Each robot has two of these, 400 a year, one above the other in its parcel compartment. A shelf carries a loose tray, 252 x 264 mm, that is pulled out to the front with up to 15 kg in it.

The compartment is 300 mm wide between its liner's side walls. Behind the liner stand posts that take M4 screws at y = -86 and y = 95, at any height. The liner's back is at y = 132, and its rear corners start to curve at y = 117. The door frame comes as near as y = -151. A 20 mm angle, 215 mm long, goes on each side to guide the tray, held by the same screws. Keep at least 185 mm free between the two levels, which are 214 mm apart. The compartment's floor lies 30 mm below the lower shelf's top, and screw heads stand up to 7.2 mm above it.

Fifteen kilograms is 150 N across a 300 mm span. A flat 3 mm aluminium sheet would be strong enough, but with its sides free it would sag about 2 mm under a load in the middle. So front and back edges are bent down as ribs, 20 mm deep, which still leaves 194 mm between the levels, and 2.8 mm between the lower shelf's ribs and the height of the screw heads on the floor.

The sides are bent up by 24 mm and screwed through the liner to the posts, two M4 a side, 14 mm above the shelf's top. The guides lie against the same flanges. Over the flanges the shelf is 299.6 mm wide, which leaves 0.2 mm of play on each side. But a width over two bends usually varies by 0.5 mm either way, and at 300.1 mm the shelf would not slide in. Before it is made, the drawing must ask for 299.6 +0.2/-0.8 mm over the flanges, at their tips too.

The flanges are 215 mm long and end at y = 112, before the liner's corners begin. The middle runs on from -144 to 124 and is narrower there. The part is laser cut and bent.

The model, in build123d:

```python
"""Shelf. Its top lies on z = 0; the sides are bent up to the posts, front and back down as ribs."""

from build123d import *

def at(point, up=(0, 0, 1), x=None):
    """A place whose z points along up."""
    return Plane(point, x_dir=x, z_dir=up).location


SIDES = (1, -1)  # the robot's left (+x), then its right
CUT = Mode.SUBTRACT
CLEAR = {3: 3.4, 4: 4.5, 5: 5.5, 6: 6.6, 8: 9}  # clearance holes for screws
POST = 20
POST_X = 163
POSTS_Y = (-86, 95)
LINER_T = 3
LINER_HALF = POST_X - POST / 2
SHELF_T = 3
SHELF_Y = (-144, 124)
SHELF_PLAY = 0.2
SHELF_SIDE, SHELF_RIB, SHELF_SCREW = 24, 20, 14  # flanges up, flanges down, screws above the top
GUIDE = (20, 3, 215)  # leg, wall, length


def pin(d, depth, above=0.0):
    """The room of a hole that goes depth into a face at z = 0."""
    return Solid.make_cylinder(d / 2, depth + above, Plane.XY.offset(-depth))


def holes(places, d, depth, above=0.0):
    return [(place if isinstance(place, Location) else Pos(*place)) * pin(d, depth, above) for place in places]


def folded(points, t, r):
    """Section of bent sheet, t thick with inside radius r, about a middle line through points."""
    spots = [Vector(p) for p in points]
    ways = [(b - a).normalized() for a, b in zip(spots, spots[1:])]
    lefts = [Vector(-w.Y, w.X) for w in ways]
    mitres = [lefts[0], *((a + b) / (1 + a.dot(b)) for a, b in zip(lefts, lefts[1:])), lefts[-1]]
    turns = [a.cross(b).Z for a, b in zip(ways, ways[1:])]
    with BuildSketch(mode=Mode.PRIVATE) as section:
        with BuildLine():
            Polyline(*(p - m * t / 2 for p, m in zip(spots, mitres)), *[p + m * t / 2 for p, m in zip(spots, mitres)][::-1], close=True)
        make_face()
        for p, m, turn in zip(spots[1:], mitres[1:], turns):
            for side in (1, -1):
                fillet(section.vertices().sort_by_distance(p + m * side * t / 2)[0], r if side * turn > 0 else r + t)
    return section.sketch


def across(y):
    """The plane square to y; its x is x and its y is z, and it faces the front."""
    return Plane.XZ.offset(-y)


def liner_screws(z, lift=0.0):
    return [at((side * (LINER_HALF - LINER_T - lift), y, z), (-side, 0, 0), (0, 0, 1)) for side in SIDES for y in POSTS_Y]


SHELF_HALF = LINER_HALF - LINER_T - SHELF_PLAY - SHELF_T  # inside its side flanges

side, middle, (front, back) = SHELF_HALF + SHELF_T / 2, -SHELF_T / 2, SHELF_Y
with BuildPart() as shelf:
    with BuildSketch(across(sum(POSTS_Y) / 2)):
        add(folded([(-side, SHELF_SIDE), (-side, middle), (side, middle), (side, SHELF_SIDE)], SHELF_T, SHELF_T))
    extrude(amount=GUIDE[2] / 2, both=True)
    with BuildSketch(Plane.YZ):
        add(folded([(front - middle, -SHELF_RIB), (front - middle, middle), (back + middle, middle), (back + middle, -SHELF_RIB)], SHELF_T, SHELF_T))
    extrude(amount=SHELF_HALF - 3 * SHELF_T, both=True)
    add(holes(liner_screws(SHELF_SCREW, SHELF_PLAY + SHELF_T), CLEAR[4], SHELF_T), mode=CUT)

result = shelf.part
```
